- Job: press an ER16 collet into its seat, and pull it out again when loosened. The collet must clip in and out by hand.
- Datum: the holder's nose face, plus toward the cutter, mm.
- Nose: M22 x 1.5 thread from 0 to −10; shoulder at −13.
- Open collet: face at +10.3; head 17 across and 4 long, with a 30° cone; behind it a groove 13.8 across and 2.7 wide.
- Closing: the collet moves back 3.6 while its diameter shrinks by 1.
- Room: 32 across, front no further than +18.
- Torque 56 N m from a common 250 mm spanner, 62 from a strong hand; about 16 kN along the axis.
- 12,000 rpm; out of balance 0.5 g mm at most.
- Coolant and chips; 5,000 a year.

A 25 mm hexagon on a 28 mm round takes an ordinary spanner and stays inside the room. The nut is turned from 42CrMo4 bar and hardened to 45 HRC; its 30° cone is then ground.

Its travel is the collet's 3.6 mm plus 0.5 / tan 30° = 0.9 mm for the shrinking head. At 18 mm long, with its face flush with the open collet, it still ends 0.9 mm short of the shoulder.

For release, a 0.9 mm lip sits in the collet's groove. Its 16.5 mm bore is 1 mm off centre, so the tilted collet hooks over one side and clicks past the other. This unbalances the nut by about 1.8 g mm. Three scallops in the thread relief, under the heavy side's corners, remove nearly all of it.

The relief leaves 1.3 mm of wall at the flats. Its root has a 1 mm radius, because the axial force bends the wall there. That spot needs a torque test.

CAD program (CadQuery, mm):

```python
"""Nut. z = 0 is its back, 7.7 behind the holder's nose face with the collet open; +Z is toward the cutter.

GAUGE_L, NUT_Z and COLLET_Z are measured from the spindle's gauge line, 46.7 behind the nose face.
"""

from math import radians, tan
import cadquery as cq

GAUGE_L = 57
THREAD_D = 22
COLLET_D = 17
CONE_L = 4
CONE_ANGLE = 30
NUT_D, NUT_L, NUT_CHAMFER, NUT_FACE_D = 28, 18, 0.8, 24.5
NUT_AF = 25
FLAT_Z = 8.5
FLAT_RUNOUT = 2
NUT_RELIEF_D, NUT_RELIEF_W, NUT_RELIEF_FILLET = 22.4, 3, 1
LIP_Z, LIP_T, LIP_D, LIP_OFFSET = 12.8, 0.9, 16.5, 1
RECESS_D, RECESS_W = 17.6, 1
SCALLOP_D, SCALLOP_OFFSET = 12, 5.85
CONE_SLOPE = tan(radians(CONE_ANGLE))
NUT_Z, COLLET_Z = GAUGE_L - NUT_L, GAUGE_L


def cone_r(z):
    """Radius of the cone in the nut."""
    return COLLET_D / 2 - (z + NUT_Z - COLLET_Z + CONE_L) * CONE_SLOPE


lip_front, bevel = LIP_Z + LIP_T, (NUT_D - NUT_FACE_D) / 2
cone_start = lip_front + RECESS_W

# Ring with thread, relief, web, recess and pressing cone
nut = (
    cq.Workplane("XZ")
    .moveTo(THREAD_D / 2, 0)
    .lineTo(NUT_D / 2 - NUT_CHAMFER, 0)
    .lineTo(NUT_D / 2, NUT_CHAMFER)
    .lineTo(NUT_D / 2, NUT_L - bevel)
    .lineTo(NUT_FACE_D / 2, NUT_L)
    .lineTo(cone_r(NUT_L), NUT_L)
    .lineTo(cone_r(cone_start), cone_start)
    .lineTo(RECESS_D / 2, cone_start)
    .lineTo(RECESS_D / 2, lip_front)
    .lineTo(0, lip_front)
    .lineTo(0, LIP_Z)
    .lineTo(NUT_RELIEF_D / 2 - NUT_RELIEF_FILLET, LIP_Z)
    .tangentArcPoint((NUT_RELIEF_FILLET, -NUT_RELIEF_FILLET))
    .lineTo(NUT_RELIEF_D / 2, LIP_Z - NUT_RELIEF_W)
    .lineTo(THREAD_D / 2, LIP_Z - NUT_RELIEF_W)
    .close()
    .revolve(360, (0, 0, 0), (0, 1, 0))
)

# The off-centre bore leaves the lip that pulls the collet out
bore = (
    cq.Workplane("XY", origin=(LIP_OFFSET, 0, LIP_Z))
    .circle(LIP_D / 2)
    .extrude(LIP_T + RECESS_W)
)
nut = nut.cut(bore)

# Scallops under the three corners on the lip's side balance that bore
scallop = (
    cq.Workplane("XY", origin=(SCALLOP_OFFSET, 0, LIP_Z - NUT_RELIEF_W))
    .circle(SCALLOP_D / 2)
    .extrude(NUT_RELIEF_W)
    .faces(">Z")
    .edges()
    .fillet(NUT_RELIEF_FILLET)
)
for angle in (120, 180, 240):
    nut = nut.cut(scallop.rotate((0, 0, 0), (0, 0, 1), angle))

# Spanner flats
flat = (
    cq.Workplane("XY")
    .box(NUT_D, NUT_L, NUT_L, centered=(True, False, False))
    .edges("|X")
    .fillet(FLAT_RUNOUT)
    .translate((0, NUT_AF / 2, FLAT_Z))
)
for i in range(6):
    nut = nut.cut(flat.rotate((0, 0, 0), (0, 0, 1), i * 60))

result = nut
```
